A circuit breaker has to be clamped against the inside of a battery pack's 1.2 mm rear wall, firmly enough that a finger can throw its lever either way without the body shifting. From the wall's inner face and the breaker's centre, the body is 17.8 mm wide, and has a 35.6 mm wide rail groove across its back with its floor 62.8 mm away; a rubber cord 8 mm thick and 35 mm long lies in that groove and should be squeezed by 1.5 mm. Two countersunk M3 screws come through the wall 16.25 mm to each side of the centre, the part must be earthed through the wall, 85 mm of depth is free, and 3,000 are needed yearly.

A strap round the breaker's back, 35 mm wide to sit in the groove, takes the push on the lever straight to the two wall screws. It is 1.2 mm galvanised steel, laser cut and folded, then tumbled to take off the burrs. Its feet carry clinch nuts and touch bare metal, which earths it.

The legs stand 18.4 mm apart, 0.3 mm clear of the body on each side. Legs this long and close leave no room to fold a square-backed U on a brake. So the back is a ridge with 30 degree slopes. Feet and eaves are folded first, and the ridge last, closing the legs round a straight punch.

The ridge also centres the cord. Its 1.5 mm squeeze takes up the tolerances of breaker and folds. The feet have 8 mm corner radii.

The part in CadQuery (millimetres):

```python
"""Saddle. Strap in the breaker's TH35 groove, earthed by its feet on bare patches of the wall. Its ridge is folded last.
The origin lies at the breaker's centre on the wall's outer face, and y points inward: the feet stand on the inner face at y = 1.2."""

from math import cos, radians, tan
import cadquery as cq

T = 1.2
CLINCH_M3 = 4.2
BREAKER_SCREWS = 32.5
RAIL_W = 35
RAIL_Y = 64
WINDOW = (23, 18.4)
SADDLE_HALF, SADDLE_R, ROOF_ANGLE = 21.2, 8, 30
CORD_D, CORD_SQUEEZE = 8, 1.5  # rubber between saddle and breaker takes up their tolerances
CORD_Y = RAIL_Y + CORD_D / 2 - CORD_SQUEEZE
SIDES = (-1, 1)

SADDLE_SEATS = [(0, s * BREAKER_SCREWS / 2) for s in SIDES]

leg, foot = (WINDOW[1] + T) / 2, 1.5 * T
ridge = CORD_Y + (CORD_D + T) / 2 / cos(radians(ROOF_ANGLE))


def skin(d):
    """Ridge, eave, foot and end of half the sheet's section, at a distance from its middle line."""
    top = ridge + d / cos(radians(ROOF_ANGLE))
    eave = top - (leg + d) * tan(radians(ROOF_ANGLE))
    return [(0, top), (leg + d, eave), (leg + d, foot + d), (SADDLE_HALF, foot + d)]


def mirrored(points):
    return [(-x, y) for x, y in points]


def at_corners(points):
    """Filter for the edges along X through these corners of the section."""
    corners = [cq.Vector(0, y, z) for z, y in points]
    return lambda edge: any((edge.Center() - corner).Length < 0.01 for corner in corners)


upper, lower = skin(T / 2), skin(-T / 2)
outline = upper + lower[::-1] + mirrored(lower[1:]) + mirrored(upper[:0:-1])
outside = [upper[0], upper[1], lower[2]]
inside = [lower[0], lower[1], upper[2]]

saddle = cq.Workplane("ZY").polyline(outline).close().extrude(RAIL_W / 2, both=True)
saddle = saddle.edges("|X").filter(at_corners(outside + mirrored(outside))).fillet(2 * T)
saddle = saddle.edges("|X").filter(at_corners(inside + mirrored(inside))).fillet(T)
saddle = saddle.edges("|Y").edges("<Z or >Z").fillet(SADDLE_R)
saddle = (
    saddle.copyWorkplane(cq.Workplane("XZ", origin=(0, T, 0)))
    .pushPoints(SADDLE_SEATS)
    .hole(CLINCH_M3, T)
)

result = saddle
```
